One arm design must serve all four corners of a folding quadcopter, 400,000 a year. Datum: x from the rotor axis toward the fold axis, z above ground.

- Fold post: 5.4 mm at its top (z 32), widening downward by 0.8° a side, at x 42.5, between thrust faces at z 22.9 and 30.35. Front arms fold 100°, rear arms 120°, to either hand.
- A sprung plunger (4 to 6 N, z 26.7 to 30.1) presses on the arm from beyond the post and must hold both end positions.
- Open stop: a wall 5.05 from the centreline, at the arm's top.
- Motor carrier: top at z 25, screws of 1.4 mm at (0, ±10.2). Motor axis at x 11.7. A 20.7 mm gear turns at z 29.8 to 32.3.
- Gear cover: seats at z 34; hooks at 62, 114, 246 and 298°, radius 11.75, catch at z 28.7.
- Two 0.8 mm leads run to the post and round it. A plate, screwed at x 30, hides them.
- Rotor lift is 0.6 N; crashes are worse.

The lift gives only 0.6 x 42.5 = 26 N·mm at the post, so crashes and twist set the section. The beam is an ABS channel, open below for the leads, 10.3 mm wide and 7.2 mm deep, with 1.4 mm sides and a 1.2 mm roof. An open channel twists easily, so crossed ribs hang from its roof. They stop at z 25.6, and the leads pass beneath.

At the rotor end the channel widens into a 26.8 mm drum round the gear. Bosses inside meet the carrier at z 25, and four short ledges take the cover's hooks.

The other end is a knuckle about 13 mm across, with a bore that tapers like the post and is 5.65 mm at the top. Its notches are 0.7 mm deep, at 0°, ±100° and ±122°. The last pair lies 2° past the rear stop, so the plunger keeps pressing a folded rear arm onto it. Notches on both hands make the arm symmetrical, and one mould serves every corner.

The model, in build123d:

```python
"""Arm."""

import math
from build123d import *

PIVOT = 42.5  # rotor shaft to fold axis
FRONT_FOLD, REAR_FOLD = 100, 120  # degrees that the front and the rear arms fold
WALL = 1.0
DRAFT = 1.0
POST_DRAFT = 0.8
RIB_DRAFT = 0.6
POST_D = 5.4
BOSS_D = 3.3
MEDIUM = 1.4
PILOT = 0.8  # of a screw's diameter
RIB_T = 1.0
NOTCH_DEPTH = 0.7
NOTCH_ANGLE = 68
NOTCH_Z = 26.3
BEAM_HALF, BEAM_BOTTOM, BEAM_TOP, FLARE = 5.15, 23, 30.2, 21
BEAM_WALL, BEAM_ROOF, BRACE_Z, BRACE_HALF = 1.4, 1.2, 25.6, 7  # and the crossed ribs that keep the beam from twisting
DRUM_R, DRUM_TOP, BULGE_R = 13.4, 34, 5.4
KNUCKLE_R, KNUCKLE_WALL, SLEEVE_D = 6.6, 1.5, 7.6
KNUCKLE_RIB_Z = 25.85
HOOKS = (62, 114, 246, 298)
HOOK_R = 11.75
LEDGE_Z = 28.7
DECK = BEAM_BOTTOM + WALL  # underside of the carrier
POD_SCREW_Y = 10.2
WIRE_SCREW_X = 30
WIRE_FLOOR = 24.15
MODULE = 0.35
PINION_TEETH = 9
GEAR_TEETH = 58
MOTOR_X = MODULE * (PINION_TEETH + GEAR_TEETH) / 2


def tan(degrees):
    return math.tan(math.radians(degrees))


def polar(radius, degrees, x=0):
    return x + radius * math.cos(math.radians(degrees)), radius * math.sin(math.radians(degrees))


def inset(points, by):
    """A counter-clockwise polygon with its sides moved inward."""
    corners = [Vector(p) for p in points]
    inward = [Vector(0, 0, 1).cross(b - a).normalized() for a, b in zip(corners, corners[1:] + corners[:1])]
    moved = [p + (m + n) * (by / (1 + m.dot(n))) for p, m, n in zip(corners, inward[-1:] + inward, inward)]
    return [(p.X, p.Y) for p in moved]


def outline(points, radius=0):
    """A polygon, its corners rounded."""
    with BuildSketch() as sketch:
        Polygon(*points, align=None)
        if radius:
            fillet(sketch.vertices(), radius)
    return sketch.sketch


def drafted(sketch, z0, z1, angle=DRAFT):
    """The sketch raised from z0 to z1, up or down, its walls leaning in by the draft angle."""
    way = Vector(0, 0, math.copysign(1, z1 - z0))
    solid = Solid.extrude(sketch.face().moved(Pos(0, 0, z0)), way * abs(z1 - z0))
    walls = [f for f in solid.faces() if abs(f.normal_at().Z) < 0.5]
    return solid.draft(walls, Plane((0, 0, z0), z_dir=way), angle) if angle else solid


def post(x, y, d, root, tip, angle=POST_DRAFT):
    """A boss or a core pin along z, d across at its tip and wider at its root."""
    high = abs(tip - root)
    plane = Plane((x, y, root), z_dir=(0, 0, tip - root))
    return Solid.make_cone(d / 2 + high * tan(angle), d / 2, high, plane) if angle else Solid.make_cylinder(d / 2, high, plane)


def rib(x0, x1, y0, y1, root, tip, angle=RIB_DRAFT):
    """A rib or block along z, true to size at its tip and wider at its root."""
    return drafted(outline([(x0, y0), (x1, y0), (x1, y1), (x0, y1)]), tip, root, -angle)


def web(a, b, root, tip, thick=RIB_T):
    """A rib from a to b in plan."""
    run = Vector(b) - Vector(a)
    return rib(0, run.length, -thick / 2, thick / 2, root, tip).moved(Location((*a, 0), (0, 0, math.degrees(math.atan2(run.Y, run.X)))))


def arm_plan(wall, beam_wall):
    """Drum, flare and beam from below, or the room inside their walls."""
    turn = math.degrees(math.atan2(BEAM_HALF, FLARE) + math.acos(DRUM_R / math.hypot(FLARE, BEAM_HALF)))
    half = inset([(PIVOT, -BEAM_HALF), (PIVOT, BEAM_HALF), (FLARE, BEAM_HALF), polar(DRUM_R, turn), (0, 0)], beam_wall)[1:3]
    side = [(PIVOT, half[0][1]), half[1], polar(DRUM_R - wall, turn)]
    with BuildSketch() as plan:
        with BuildLine():
            Polyline(*((x, -y) for x, y in reversed(side)), *side)
            ThreePointArc(side[-1], (wall - DRUM_R, 0), (side[-1][0], -side[-1][1]))
        make_face()
    return plan.sketch


def drum_plan(radius, bulge):
    """The drum with its bulge over the pinion."""
    with BuildSketch() as plan:
        Circle(radius)
        with Locations((MOTOR_X, 0)):
            Circle(bulge)
    return plan.sketch


def sector(profile, middle, arc):
    """An outline in (radius, z), revolved about z through arc degrees round the direction middle."""
    return Solid.revolve(Plane.XZ.location * outline(profile).face(), arc, Axis.Z).rotate(Axis.Z, middle - arc / 2)


def notch(turn, far=NOTCH_ANGLE):
    """A detent notch in the knuckle; far is the angle of its flank toward the beam."""
    apex, side = KNUCKLE_R - NOTCH_DEPTH, math.copysign(1.5, turn)
    flanks = sorted([(apex + 1.5, -side * tan(NOTCH_ANGLE)), (apex + 1.5, side * tan(far))])
    return drafted(outline([(apex, 0), *flanks]), NOTCH_Z, BEAM_TOP + 1, -RIB_DRAFT).moved(Pos(PIVOT, 0) * Rot(0, 0, turn))


roof = BEAM_TOP - BEAM_ROOF
with BuildPart() as arm:
    add(drafted(arm_plan(0, 0), BEAM_BOTTOM, BEAM_TOP))
    chamfer([e for e in arm.edges().group_by(Axis.Z)[-1] if e.center().X < PIVOT - 1], 0.35)
    drum = drafted(drum_plan(DRUM_R, BULGE_R + 0.1), BEAM_BOTTOM, DRUM_TOP)
    add(drum.fillet(0.35, drum.edges().group_by(Axis.Z)[-1]))
    add(post(PIVOT, 0, 2 * KNUCKLE_R - 0.15, BEAM_BOTTOM, BEAM_TOP))
    add([drafted(arm_plan(WALL, BEAM_WALL), BEAM_BOTTOM, roof), post(PIVOT, 0, 2 * (KNUCKLE_R - KNUCKLE_WALL), BEAM_BOTTOM, roof)], mode=Mode.SUBTRACT)
    add(drafted(drum_plan(DRUM_R - WALL - 0.13, BULGE_R - WALL - 0.1), roof - 0.1, DRUM_TOP + 0.1, -RIB_DRAFT), mode=Mode.SUBTRACT)
    # Inside
    add([post(PIVOT, 0, SLEEVE_D, roof + 0.1, BEAM_BOTTOM), post(WIRE_SCREW_X, 0, BOSS_D, roof + 0.1, WIRE_FLOOR)])
    side = BEAM_HALF - BEAM_WALL + 0.3
    add([web((WIRE_SCREW_X - BRACE_HALF, s * side), (WIRE_SCREW_X + BRACE_HALF, -s * side), roof + 0.2, BRACE_Z, BEAM_ROOF) for s in (1, -1)])
    add([web(polar(3.3, turn, PIVOT), polar(5.5, turn, PIVOT), roof + 0.2, KNUCKLE_RIB_Z) for turn in (0, 50, -50, FRONT_FOLD, -FRONT_FOLD)])  # behind the plunger's track
    add([web(polar(3.1, turn, PIVOT), polar(6.2, turn, PIVOT), roof + 0.2, KNUCKLE_RIB_Z, 2.4) for turn in (143, -143)])  # from the sleeve to the beam's walls
    boss = outline([(-BOSS_D / 2, POD_SCREW_Y - BOSS_D / 2), (BOSS_D / 2, POD_SCREW_Y - BOSS_D / 2), (BOSS_D / 2, DRUM_R - 0.6), (-BOSS_D / 2, DRUM_R - 0.6)], 0.5)
    add([drafted(boss, roof + 0.15, DECK + WALL).rotate(Axis.Z, turn) for turn in (0, 180)])
    ledge = [(HOOK_R + 0.05, LEDGE_Z), (DRUM_R - 0.6, LEDGE_Z), (DRUM_R - 0.6, LEDGE_Z + 2.4), (HOOK_R + 0.05, LEDGE_Z + 0.8)]
    add([sector(ledge, turn, 14) for turn in HOOKS])
    bores = [post(0, s * POD_SCREW_Y, PILOT * MEDIUM, DECK, BEAM_TOP, 0) for s in (1, -1)]
    bores += [post(WIRE_SCREW_X, 0, PILOT * MEDIUM, BEAM_BOTTOM, roof, 0), post(PIVOT, 0, POST_D + 0.25, BEAM_BOTTOM - 1, BEAM_TOP + 0.1)]
    add([*bores, *(notch(turn) for turn in (0, FRONT_FOLD, -FRONT_FOLD))], mode=Mode.SUBTRACT)
    add([notch(s * (REAR_FOLD + 2), 57) for s in (1, -1)], mode=Mode.SUBTRACT)  # these press a rear arm onto its stop

result = arm.part
```
